A 1.92 kg fibre splicer may fall 0.5 m on to a hard floor (9.4 J). This part guards its upper left side, the end of the monitor's hinge and the oven behind. Measure x outward from the centre plane, y rearward, z from the ground, in mm.

Neighbours:
- Deck side, x 62.5; deck top, z 110; deck front, y −58.2.
- Hinge barrel, 8 across, from x 58.8 to 62.5 at y −65, z 103.3, with an M3 thread in its end. The monitor there reaches y −71.6.
- M3 thread in the deck at y 53, z 97.3.
- Strap bracket, 29 long and 8 high, centred at y 6, z 98; its eye, below, reaches x 72.2.
- A 3 mm cable leaves over the side at y 6, z 112.
- Oven, out to x 57, y 39 to 62, top z 134.4.

Outdoor use from −10 to +50 °C. Yearly need: 3,000.

The part must give way in a fall and spring back in the cold, so it is EPDM rubber, pressed in a mould.

A slab 10 thick lies on the deck's side, out to x 72.5. At the front it swells into a round nose that reaches y −72.7, 1.1 beyond the monitor. The nose fills the space round the hinge barrel, with an 8.2 hole for it. At the rear a post rises to z 136, 1.6 above the oven, and steps in over the deck to x 58.4.

Between them the top edge drops to about z 109, under the cable. The lower edge is cut out round the strap bracket.

Screws pulled down on rubber work loose. Each hole is therefore 5 across for a metal sleeve, with a 9.4 counterbore 6 deep. The sleeve's head holds the remaining 4 of rubber, and the screw tightens on metal. The sleeve is 6 long. In a slab only 6 thick its head would end flush with the rubber, which in a fall on the side could not give before this metal struck, and the blow would go straight into the hinge and the deck. The slab is therefore 10 thick, and the heads lie 4 below its face. With its mirror image on the right, it makes the product 145 wide over the bumpers, where 6 thick slabs would make it 137.

The strap bracket stands 3.7 off the deck, so its eye lies only 0.3 below the rubber's face and would still strike almost at once. The deck's designer is therefore asked to seat the bracket 3.7 further in, on the deck's side, and to thicken the wall there inside, to 4.6, for the bracket's 4 long inserts. Its eye then reaches x 68.5, also 4 below the face. A strap pulled upward then bears on the rubber above the bracket.
 Six shallow pockets, 1.2 to 3 deep, thin the outer face and save rubber.

CAD program (CadQuery, mm):

```python
"""Left upper bumper, drawn as the right one and then mirrored, so that outward is -x."""

import cadquery as cq

DECK_Z = 110
DECK_X = 62.5
DECK_FRONT = -58.2
SIDE_X = 72.5  # 4 beyond the sleeves' heads
NOSE_X = 59
SLEEVE_L = 6
SLEEVE_D = 5
SLEEVE_HEAD = 9.2
TILT_Y, TILT_Z = -65, 103.3  # monitor's axis and the upper front screw
UPPER_SCREW = (53, 97.3)
NOSE_Y, NOSE_R = -63, 9.7
POST_Y, POST_X, POST_Z, BUMPER_REAR = 55.3, 58.4, 136, 64
UPPER_EDGE = [(-51.5, 113), (-44.5, 111), (-24.5, 112.5), (-20, 109), (30, 108.5), (33.5, 112.8), (POST_Y, 112.8), (POST_Y, POST_Z), (BUMPER_REAR, POST_Z),
              (BUMPER_REAR, 89), (23.5, 89.5), (21.5, 102.8), (-9.5, 102.8), (-11.5, 93.2)]
UPPER_POCKETS = [(3, [(-59.5, 110.3), (-51.5, 110.8), (-40, 106.5), (-40, 100), (-52.5, 96.3), (-59.5, 96.3)]),
                 (2.3, [(-34.6, 109.3), (-25.5, 109.7), (-22, 105.3), (-34.6, 105.3)]), (2.3, [(-34.6, 102), (-14.8, 102), (-16, 96.5), (-34.6, 96.5)]),
                 (2.3, [(37.6, 110), (54.2, 110), (54.2, 105.7), (37, 105.7)]), (2.3, [(24.8, 101.5), (41.6, 101.5), (43.3, 93), (26.5, 93)]),
                 (1.2, [(-17, 105.7), (30, 105.7), (31, 111), (-21, 111)])]
FLUTE_Y = 59
FLUTE_W = 2.6
HINGE_D = 8


def across(x):
    """A workplane in y and z, facing along x."""
    return cq.Workplane("YZ", origin=(x, 0, 0))


def block(x0, x1, y0, y1, z0, z1):
    return cq.Workplane("XY").box(x1 - x0, y1 - y0, z1 - z0, centered=False).translate((x0, y0, z0))


def edge(x0, x1):
    """The bumper's outline, run along x."""
    return (
        across(x0)
        .polyline([(NOSE_Y, TILT_Z + NOSE_R), *UPPER_EDGE, (NOSE_Y, TILT_Z - NOSE_R)])
        .threePointArc((NOSE_Y - NOSE_R, TILT_Z), (NOSE_Y, TILT_Z + NOSE_R))
        .close()
        .extrude(x1 - x0)
        .edges("|X")
        .filter(lambda e: e.Center().y > NOSE_Y + 1)
        .fillet(1)
    )


def bumper_face(inner, pockets, screws, heads):
    slab = edge(inner, SIDE_X).faces(">X").edges().chamfer(0.7)
    for depth, points in pockets:
        outline = cq.Sketch().polygon([*points, points[0]]).vertices().fillet(1.2)
        slab = slab.cut(across(SIDE_X).placeSketch(outline).extrude(-depth, taper=12))
    slab = slab.cut(block(SIDE_X - 0.8, SIDE_X, FLUTE_Y, FLUTE_Y + FLUTE_W, 0, POST_Z))
    return (
        slab.copyWorkplane(across(SIDE_X))
        .pushPoints(screws)
        .cboreHole(SLEEVE_D, SLEEVE_HEAD + 0.2, SIDE_X - (heads - 2))
    )


def make_upper_bumper():
    face = bumper_face(DECK_X, UPPER_POCKETS, [(TILT_Y, TILT_Z), UPPER_SCREW], DECK_X + SLEEVE_L)
    nose = edge(NOSE_X, DECK_X).intersect(block(0, 70, -80, DECK_FRONT - 0.1, 0, POST_Z))
    hinge = across(NOSE_X).center(TILT_Y, TILT_Z).circle((HINGE_D + 0.2) / 2).extrude(DECK_X - NOSE_X)
    post = edge(POST_X, DECK_X).intersect(block(0, 70, POST_Y, 70, DECK_Z + 0.1, POST_Z))
    return face.union(nose).cut(hinge).union(post)


upper = make_upper_bumper()

result = upper.mirror("YZ")
```
